Output shaft and last wheel of a model servo, swinging ±95°. z in mm from the base, on its axis.

- Horn: 25-tooth spline, 5.9 across, above z 40.2; M3 screw, 5 deep.
- Lid: hole 6.2, z 39 to 40.
- Ball bearing, bore 6, z 35.7 to 38.7.
- Sintered bush, bore 5, z 19 to 24. A sensor's pilot fills it up to z 20.4.
- Sensor coupler, 2.7×3.7 with rounded corners, z 20.8 to 23.6, turns with the shaft.
- Fixed collar for downward thrust: top z 26.4, bore 5.4.
- Driver: hardened pinion, 11 teeth, module 0.5, 20 degrees, shift +0.4, z 28.1 to 33.0, 10.75 centres. Above z 33.0 it carries a wheel 14.5 across.
- Stop dowel 2.5×6, at radius 5.3, tip z 35.3.
- 0.87 N·m at stall; 87 N sideways at z 42.1.
- Light; greased. 50,000 yearly.

Wheel, journals and spline are one piece, because a joint between them would have to carry the full 0.87 N·m. Both journals and the wheel's blank are turned in one holding, so they run true. The teeth and spline are then cut.

In 7075 it weighs about a third of a steel one. The 4.6 face takes 0.87 / 0.008 = 109 N, about 190 MPa at the roots of its 32 teeth. A hard anodised coat guards the flanks. It adds 0.025, so the lower journal is turned to 4.955 and ends at 4.98 in the 5 mm bush.

The weakest round section is the 5.2 neck under the spline, bored for the M3 thread. Its shear stress is 35 MPa at stall.

An 8 mm hub at z 26.5 meets the collar after 0.1. The hub above the wheel is 6.6 across and clears the neighbouring wheel by 0.2. The stop dowel is pressed in a 2.485 hole, and a pocket 2.8 x 3.8 keys the coupler.

The part in CadQuery (millimetres):

```python
"""Output gear."""

import math
import cadquery as cq

OUTPUT_WHEEL = (0.5, 32, -0.4)
PRESSURE_ANGLE = 20
ANODISE = 0.025  # the output gear's hard coat adds this to a tooth's thickness and to the lower journal's diameter
BACKLASH = 0.02 + ANODISE
LEAD_IN = 0.15
SPLINE_TEETH, SPLINE_D, SPLINE_ROOT_D, SPLINE_LAND = 25, 5.9, 5.4, 0.12
SPLINE_Z, SHAFT_TOP, SPLINE_TIP_D, SPLINE_TIP_H, SPLINE_EDGE = 40.2, 44.1, 4.9, 1, 0.25
HORN_SCREW_D, HORN_MOUTH_D, HORN_THREAD_L, HORN_DRILL_D, HORN_DRILL_L = 3, 3.4, 5, 2.5, 6.3
OUTPUT_Z, OUTPUT_FACE, HUB_D = 28.1, 4.6, 6.6
THRUST_HUB_D = 8
THRUST_Z = 26.5
NECK_D, NECK_Z = 5.2, 39.7
BEARING_BORE = 6
BEARING_Z = 35.7
JOURNAL_D = BEARING_BORE + 0.005  # k5
BUSH_BORE = 5
BUSH_PLAY = 0.02
LOWER_JOURNAL_D, LOWER_JOURNAL_Z = BUSH_BORE - BUSH_PLAY - ANODISE, 20.7
COUPLER_L = 3.8
COUPLER_W = 2.8
COUPLER_R = 1.1
POCKET_H = 3
STOP_PIN_HOLE = 2.485
STOP_PIN_R = 5.3


def slope(degrees):
    return math.tan(math.radians(degrees))


def tip_d(gear):
    module, teeth, shift = gear
    return module * (teeth + 2 + 2 * shift)


def root_d(gear):
    return tip_d(gear) - 4.5 * gear[0]


def teeth_outline(gear):
    """Involute teeth, one of them on +x."""
    module, teeth, shift = gear
    tip, root, base = tip_d(gear) / 2, root_d(gear) / 2, module * teeth / 2 * math.cos(math.radians(PRESSURE_ANGLE))
    roll = lambda r: math.sqrt((r / base) ** 2 - 1) - math.acos(base / r) if r > base else 0
    thick = module * (math.pi / 2 + 2 * shift * slope(PRESSURE_ANGLE)) - BACKLASH
    half = lambda r: thick / (module * teeth) + roll(module * teeth / 2) - roll(r)
    spot = lambda r, a: (r * math.cos(a), r * math.sin(a))
    foot = root + 0.2 * module  # below it the root is rounded
    pitch = 2 * math.pi / teeth
    radii = [base + (tip - base) * (k / 4) ** 1.5 for k in range(5)]
    outline = cq.Workplane("XY").moveTo(*spot(foot, -half(foot)))
    for mid in (k * pitch for k in range(teeth)):
        outline = (
            outline.lineTo(*spot(base, mid - half(base)))
            .spline([spot(r, mid - half(r)) for r in radii[1:]], includeCurrent=True)
            .threePointArc(spot(tip, mid), spot(tip, mid + half(tip)))
            .spline([spot(r, mid + half(r)) for r in radii[-2::-1]], includeCurrent=True)
            .lineTo(*spot(foot, mid + half(foot)))
            .threePointArc(spot(root, mid + pitch / 2), spot(foot, mid + pitch - half(foot)))
        )
    return outline.close()


def spline_corners():
    """Straight-sided serrations with a small land at tip and root; a gap lies on +x."""
    pitch, tip, corners = 2 * math.pi / SPLINE_TEETH, SPLINE_D, []
    for mid in ((k + 0.5) * pitch for k in range(SPLINE_TEETH)):
        for r, a in (
            (SPLINE_ROOT_D / 2, SPLINE_LAND / SPLINE_ROOT_D - pitch / 2),
            (tip / 2, -SPLINE_LAND / tip),
            (tip / 2, SPLINE_LAND / tip),
            (SPLINE_ROOT_D / 2, pitch / 2 - SPLINE_LAND / SPLINE_ROOT_D),
        ):
            corners.append((r * math.cos(mid + a), r * math.sin(mid + a)))
    return corners


def turned(*points):
    """Profile of radii and heights, revolved about z."""
    return cq.Workplane("XZ").polyline(points).close().revolve(360, (0, 0, 0), (0, 1, 0))


spline_r, journal_r, lower_r = SPLINE_D / 2, JOURNAL_D / 2, LOWER_JOURNAL_D / 2

gear = (
    cq.Workplane("XY", origin=(0, 0, SPLINE_Z))
    .polyline(spline_corners())
    .close()
    .extrude(SHAFT_TOP - SPLINE_Z)
)

# lead-in for the horn
gear = gear.cut(
    turned(
        (SPLINE_TIP_D / 2, SHAFT_TOP),
        (2 * spline_r - SPLINE_TIP_D / 2, SHAFT_TOP - 2 * SPLINE_TIP_H),
        (2 * spline_r, SHAFT_TOP),
    )
).cut(
    turned(
        (spline_r - SPLINE_EDGE, SPLINE_Z),
        (spline_r + SPLINE_EDGE, SPLINE_Z),
        (spline_r + SPLINE_EDGE, SPLINE_Z + 2 * SPLINE_EDGE),
    )
)

# lower journal, thrust hub, hub, bearing journal and neck
gear = gear.union(
    turned(
        (0, LOWER_JOURNAL_Z),
        (lower_r - LEAD_IN, LOWER_JOURNAL_Z),
        (lower_r, LOWER_JOURNAL_Z + 2 * LEAD_IN),
        (lower_r, THRUST_Z),
        (THRUST_HUB_D / 2, THRUST_Z),
        (THRUST_HUB_D / 2, OUTPUT_Z),
        (HUB_D / 2, OUTPUT_Z),
        (HUB_D / 2, BEARING_Z),
        (journal_r, BEARING_Z),
        (journal_r, NECK_Z - 0.2),
        (spline_r, NECK_Z),
        (NECK_D / 2, NECK_Z),
        (NECK_D / 2, SPLINE_Z),
        (0, SPLINE_Z),
    )
)

wheel = (
    teeth_outline(OUTPUT_WHEEL)
    .extrude(OUTPUT_FACE)
    .rotate((0, 0, 0), (0, 0, 1), 180 / OUTPUT_WHEEL[1])
    .translate((0, 0, OUTPUT_Z))
)
stop_pin_hole = (
    cq.Workplane("XY", origin=(STOP_PIN_R, 0, OUTPUT_Z))
    .circle(STOP_PIN_HOLE / 2)
    .extrude(OUTPUT_FACE)
)
gear = gear.union(wheel.cut(stop_pin_hole))

pocket = (
    cq.Workplane("XY", origin=(0, 0, LOWER_JOURNAL_Z))
    .rect(COUPLER_W, COUPLER_L)
    .extrude(POCKET_H)
    .edges("|Z")
    .fillet(COUPLER_R)
)
gear = gear.cut(pocket)

drilled = SHAFT_TOP - HORN_DRILL_L
gear = gear.cut(
    turned(
        (0, SHAFT_TOP),
        (0, drilled - HORN_DRILL_D / 2 * slope(31)),
        (HORN_DRILL_D / 2, drilled),
        (HORN_DRILL_D / 2, SHAFT_TOP - HORN_THREAD_L),
        (HORN_SCREW_D / 2, SHAFT_TOP - HORN_THREAD_L),
        (HORN_SCREW_D / 2, SHAFT_TOP - (HORN_MOUTH_D - HORN_SCREW_D) / 2),
        (HORN_MOUTH_D / 2, SHAFT_TOP),
    )
)

result = gear
```
